Two springs in line inside a pipette's nose need a fixed seat between them. Heights are from a step in the nose's bore.

- Bore: 4.0 mm above the step, 3.35 mm at it, narrowing to 3.1 mm just below.
- Upper spring: 3.8 mm outside, 2.9 mm inside, lower end at 3.5 mm; it pushes down with 4.4 to 6.7 N.
- Lower spring: 2.8 mm outside, 2.2 mm inside, upper end at 0; it pushes up with 1.5 N.
- A 1.25 mm piston slides through both springs and the seat, and is put in from above.
- Seat and springs must lift out as one string for washing in ethanol.
- Whole assembly steamed at 121 °C.
- Quantity: 20,000 a year.

The upper spring always wins, so the bush only has to sit on the step and stay there. At 3.8 mm outside it overlaps the 3.35 mm edge by 0.22 mm a side, about 2.5 mm². The worst net push, 6.7 - 1.5 = 5.2 N, gives 2 MPa, which PVDF bears, hot steam included.

Each end has a spigot, 1 mm long: 2.98 mm across above and 2.28 mm below. Both are 0.08 mm larger than their spring's inside, so the end coils hold on and the string comes out together.

The bore is 1.35 mm, which steadies the thin piston with 0.05 mm a side. It opens to 2.5 mm at the top to catch the piston's end. That leaves a 0.24 mm lip on the spigot, a size I would rather turn from rod than fill in a mould.

CAD program (OpenSCAD, mm):

```openscad
// Spring bush.

$fn = 96;

BUSH_D = 3.8;
BUSH_BORE = 1.35;
BUSH_MOUTH = 2.5;
BUSH_H = 3.5;
SPIGOT_L = 1;
SPIGOT_GRIP = 0.08;
RETURN_SPRING = [0.45, 3.8];  // wire, outer
SEAL_SPRING = [0.3, 2.8];

function spigot(spring) = spring[1] - 2 * spring[0] + SPIGOT_GRIP;

RETURN_SPIGOT = spigot(RETURN_SPRING);
SEAL_SPIGOT = spigot(SEAL_SPRING);

module spring_bush(outer, height, bore, mouth, above, below) {
    end = height + SPIGOT_L;
    lead = (mouth - bore) / 2 / tan(30);

    rotate_extrude()
        polygon([
            [bore / 2, -SPIGOT_L],
            [below / 2, -SPIGOT_L],
            [below / 2, 0],
            [outer / 2, 0],
            [outer / 2, height],
            [above / 2, height],
            [above / 2, end],
            [mouth / 2, end],
            [bore / 2, end - lead]
        ]);
}

spring_bush(
    outer = BUSH_D,
    height = BUSH_H,
    bore = BUSH_BORE,
    mouth = BUSH_MOUTH,
    above = RETURN_SPIGOT,
    below = SEAL_SPIGOT
);
```
